A hand-turned screw presses the middle roller of a bench tube bender. This fixed nut takes the screw's thrust into the frame's bridge.

Datum: the screw's axis and the underside of the bridge's web.

- Screw: Tr22 x 5, right-hand, greased, turned by hand.
- Thrust: 26 kN upward while pressing; only the carrier's weight the other way.
- Bridge: a steel channel, open side down, 68 mm between its legs, with 6 mm root radii. The web is 6 mm thick with a 27 mm hole on the axis. The legs reach 34 mm below the web.
- M8 nuts with 14.8 mm washers sit inside the legs, 26.5 mm to each side of the axis along the channel and 13 mm below the web.
- The nut's underside stops a 32 mm round foot when the screw is raised.
- Number: 300 a year.

The thrust is upward, so the nut goes under the web and is pressed against it. Fixing then only has to stop it turning and dropping.

It is C45, cut from 32 mm square bar and turned. A 26.8 mm spigot, 5 mm high, centres it in the bridge's hole. The body is 66 mm long, almost leg to leg. Its ends lean in by 15°, which clears the channel's root radii. The 32 mm width leaves about 3 mm to the bolts' washers.

Preheated, it is welded to the legs only along the lower edges of its ends, away from the thread.

The total height of 32 mm, less a countersink on each face, leaves 5.7 turns. At 153 mm² a turn, 26 000 / (5.7 x 153) = 30 MPa on the flanks. This is high for steel on steel and relies on the grease. The countersinks open to 23 mm, past the thread's 22.5 mm root, and leave no feather edge.

CAD program (FreeCAD, mm):

```python
"""Lead nut, the way up it is fitted: z = 0 is its underside, 27 mm below the underside of the bridge's web."""

import math
import FreeCAD as App
import Part
from FreeCAD import Vector

HEIGHT = 250
WALL = 6
BRIDGE_HOLE = 27
BREAK = 0.5  # chamfer on turned edges
CENTRE_Z = 136
CHEEK_H = 68
CAP_Z = CENTRE_Z + CHEEK_H / 2 + WALL
WELL_T = 7
LEAD = 5
NUT_BORE = 17
NUT_ROOT_D = 22.5
NUT_TIP = 1.7
FLANK = 15
NUT_MOUTH = 23
THRUST_H = 17
THRUST_Z = CAP_Z - WELL_T
FOOT_T = 5
SCREW_Z, SCREW_TURN = THRUST_Z + THRUST_H + FOOT_T, 58
NUT_W, NUT_L, NUT_H = 32, 66, 32  # a C45 block from leg to leg of the bridge, welded only along the lower edges of its ends, away from thread and bolts
NUT_SLANT = 15  # its ends lean clear of the channel's roots
SPIGOT_D, SPIGOT_H = BRIDGE_HOLE - 0.2, 5  # centres it in the bridge
NUT_Z = HEIGHT - WALL + SPIGOT_H - NUT_H
RISE = NUT_Z - SCREW_Z
NUT_TURN = SCREW_TURN + 180 + 360 * RISE / LEAD  # where its thread starts


def thread_groove(floor, mouth, tip, length):
    """The turns of a right-hand trapezoidal groove, from the radius of its floor to that of its mouth."""
    half = tip / 2 + abs(mouth - floor) * math.tan(math.radians(FLANK))
    profile = Part.makePolygon([
        Vector(floor, 0, -tip / 2),
        Vector(mouth, 0, -half),
        Vector(mouth, 0, half),
        Vector(floor, 0, tip / 2),
        Vector(floor, 0, -tip / 2),
    ])
    turns = math.ceil(length / LEAD) + 2
    helix = Part.Wire(Part.makeLongHelix(LEAD, turns * LEAD, floor, 0))
    groove = helix.makePipeShell([profile], True, True)
    return groove.translated(Vector(0, 0, -LEAD))


def threaded(blank, length, angle=0):
    """The blank as a nut for the lead screw, countersunk on both faces."""
    sink_h = NUT_MOUTH / 2 / math.tan(math.radians(120 / 2))
    nut = blank.cut(Part.makeCylinder(NUT_BORE / 2, length))
    nut = nut.cut(Part.makeCone(NUT_MOUTH / 2, 0, sink_h, Vector(0, 0, length), Vector(0, 0, -1)))
    nut = nut.cut(Part.makeCone(NUT_MOUTH / 2, 0, sink_h))
    groove = thread_groove(NUT_ROOT_D / 2, NUT_BORE / 2 - 0.5, NUT_TIP, length)
    return nut.cut(groove.rotated(Vector(0, 0, 0), Vector(0, 0, 1), angle))


block_h = NUT_H - SPIGOT_H
top_y = NUT_L / 2 - block_h * math.tan(math.radians(NUT_SLANT))

block = Part.Face(Part.makePolygon([
    Vector(-NUT_W / 2, -NUT_L / 2, 0),
    Vector(-NUT_W / 2, NUT_L / 2, 0),
    Vector(-NUT_W / 2, top_y, block_h),
    Vector(-NUT_W / 2, -top_y, block_h),
    Vector(-NUT_W / 2, -NUT_L / 2, 0),
])).extrude(Vector(NUT_W, 0, 0))
spigot = Part.makeCylinder(SPIGOT_D / 2, SPIGOT_H - BREAK, Vector(0, 0, block_h))
spigot_end = Part.makeCone(SPIGOT_D / 2, SPIGOT_D / 2 - BREAK, BREAK, Vector(0, 0, NUT_H - BREAK))
nut = block.fuse(spigot).fuse(spigot_end)

result = threaded(nut, NUT_H, NUT_TURN)
Part.show(result)
```
